Two focus knobs, one on each side of a microscope's arm, must turn as one, and this tube joins them. From the arm's middle, with right positive, the knobs' carrier plates sit at -31 to -27 mm and 31.5 to 35.5 mm, each with a 6.97 mm bore. On the left the tube runs inside a pinion with a 7.55 mm bore, from -26.8 to 5.0 mm; on the right it runs in a fixed bush, bore 10.05 mm, from 7.2 to 31.0 mm. A 5 mm shaft turns inside it. A wave washer pushes the right plate outward with 50 N, and that pull has to end on the bush's inner face. The tube goes in from the right, through a 14 mm hole, before the bush. A forced knob sends 750 N mm through it. Build rate: 20,000 a year, one each.

The 50 N pull sets the layout. A 13.5 mm collar at 5.2 to 7.2 mm bears on the bush's inner face and still passes the 14 mm hole. At the other end a groove, 6.7 mm in diameter and 0.9 wide, takes a standard circlip just outside the right plate, so the press fit needn't hold the pull. The neck there has 14.8 mm² of steel, which makes 3.4 MPa.

Both plates press on to 7.0 mm seats against shoulders. Between them the tube is 7.5 mm in the pinion and 10 mm in the bush. The worst torsion is at the seats, 7.0 outside and 5.1 inside: 750 x 3.5 / 169 = 16 MPa.

It is turned from free-cutting steel against a centre. The 5.1 mm bore is 68.8 mm long, over thirteen diameters, so it is drilled from both ends. The tube is then blackened.

The model, in build123d:

```python
"""Link tube."""

from build123d import *

STEP_DOWN = 0.5  # the plates' seats are knurled on the lathe, and drawn plain; they are this much thinner than the journal in the pinion: the left one passes the pinion's bore, and a shoulder ends each pressing
CARRIER = (27, 31)
TENSION_ROOM = 4.5
ADD = Mode.ADD


def outline(corners):
    """A sketch through corners (u, v) or (u, v, radius)."""
    clockwise = sum((b[0] - a[0]) * (b[1] + a[1]) for a, b in zip(corners, [*corners[1:], corners[0]])) > 0
    with BuildSketch() as sketch:
        Polygon(*[c[:2] for c in corners[::-1 if clockwise else 1]], align=None)
        for u, v, *r in corners:
            if r and r[0]:
                fillet(sketch.vertices().sort_by_distance((u, v, 0))[0], r[0])
    return sketch.face()


def section(profile, on):
    """Corners (diameter, z) or (diameter, z, radius), as a sketch beside the plane's normal."""
    return on.location * Plane.XZ.location * outline([(d / 2, *rest) for d, *rest in profile])


def turned(*profile, on=Plane.XY, mode=ADD):
    revolve(section(profile, on), Axis(on.origin, on.z_dir), mode=mode)


CARRIER_SEAT = 7.5 - STEP_DOWN
CLIP = (6.7, 0.8)

with BuildPart() as tube:  # joins the two coarse knobs; its collar and a circlip take the tension washer's pull
    end, seat = CARRIER[1] + TENSION_ROOM, CARRIER[0] + TENSION_ROOM
    d, (groove, clip) = CARRIER_SEAT, CLIP
    turned((5.1, -CARRIER[1]), (d - 0.5, -CARRIER[1]), (d, 0.4 - CARRIER[1]), (d, -CARRIER[0]), (7.5, -CARRIER[0]), (7.5, 5.2), (13.5, 5.2), (13.5, 7.2), (10, 7.2), (10, seat),
           (d, seat), (d, end), (groove, end), (groove, end + clip + 0.1), (d, end + clip + 0.1), (d, end + 1.9), (d - 0.5, end + 2.3), (5.1, end + 2.3))

result = tube.part
```
